A camera ball of 0.3 kg tilts on two of these, one on each flat side, so 80 are needed a year. From the ball's flat face outward, a 6803 bearing (17 × 26 × 5 mm) sits from 4.5 to 9.5 mm, and a motor rotor or encoder ring of 17.04 mm bore must fit on the same shaft as far as 21 mm; the fixed cheek's inner face is at 4 mm, a 3 mm stop pin stands at 22 mm radius, three M3 screws enter the ball on a 14.4 mm radius, and a centring recess 16.3 mm wide and 1.8 mm deep surrounds the axis. Camera leads pass through the middle, the motor peaks at 0.2 N m, and a 50 g landing puts about 75 N on each bearing.

Bearing fit and concentricity decide the process: the part is turned from 6061-T6 bar, and its flange is then drilled and countersunk.

The shaft is 17.005 mm for a light press in the bearing. A 20 mm shoulder sets the inner ring at 4.5 mm without touching the outer one. Beyond it the plain shaft runs to 21 mm for rotor or encoder ring, which are glued on.

A 13 mm bore leaves room for the leads. The load allows it: 75 N at 7 mm on a section modulus of 317 mm³ is under 2 MPa.

The flange is 37.5 mm across and 2.5 mm thick. It passes 1.5 mm from the cheek and nearly 2 mm inside the stop pin, so the screw heads must be flush. The countersinks just fit between shoulder and rim, with about 1 mm on each side. A 16 mm pilot, 1.5 mm long, centres the part in the ball.

The part in FreeCAD (millimetres):

```python
"""Trunnion."""

import math
import FreeCAD as App
import Part
from FreeCAD import Vector

SHAFT_D, SHAFT_BORE, SHAFT_FLANGE, SHAFT_FLANGE_T, SHAFT_SEAT, SHAFT_SCREW_R = 17, 13, 37.5, 2.5, 4.5, 14.4
SHAFT_PILOT = (16, 1.5)
SHAFT_SHOULDER = 20
SHAFT_FIT = 0.005
TRUNNION_L = 21


def spread(a, b, count):
    return [a + (b - a) * k / count for k in range(count + 1)]


def turned(profile):
    """A profile of (radius, z) revolved about z."""
    points = [Vector(x, 0, z) for x, z in profile]
    face = Part.Face(Part.makePolygon([*points, points[0]]))
    return face.revolve(Vector(0, 0, 0), Vector(0, 0, 1), 360)


def shaft_screws():
    return [(SHAFT_SCREW_R * math.cos(t), SHAFT_SCREW_R * math.sin(t)) for t in spread(0, 2 * math.pi, 3)[:3]]


length = TRUNNION_L

r, bore, shoulder = (SHAFT_D + SHAFT_FIT) / 2, SHAFT_BORE / 2, SHAFT_SHOULDER / 2
pilot = [(bore, -SHAFT_PILOT[1]), (SHAFT_PILOT[0] / 2, -SHAFT_PILOT[1]), (SHAFT_PILOT[0] / 2, 0)]
shaft = turned([*pilot, (SHAFT_FLANGE / 2, 0), (SHAFT_FLANGE / 2, SHAFT_FLANGE_T), (shoulder, SHAFT_FLANGE_T), (shoulder, SHAFT_SEAT), (r, SHAFT_SEAT),
                (r, length - 0.5), (r - 0.5, length), (bore, length)])
for x, y in shaft_screws():
    shaft = shaft.cut(Part.makeCylinder(1.7, SHAFT_FLANGE_T + 1, Vector(x, y, -1)))
    # a 90 degree countersink is as deep as its radius grows
    shaft = shaft.cut(Part.makeCone(1.7, 3.4, 3.4 - 1.7, Vector(x, y, SHAFT_FLANGE_T - (3.4 - 1.7))))

result = shaft
Part.show(result)
```
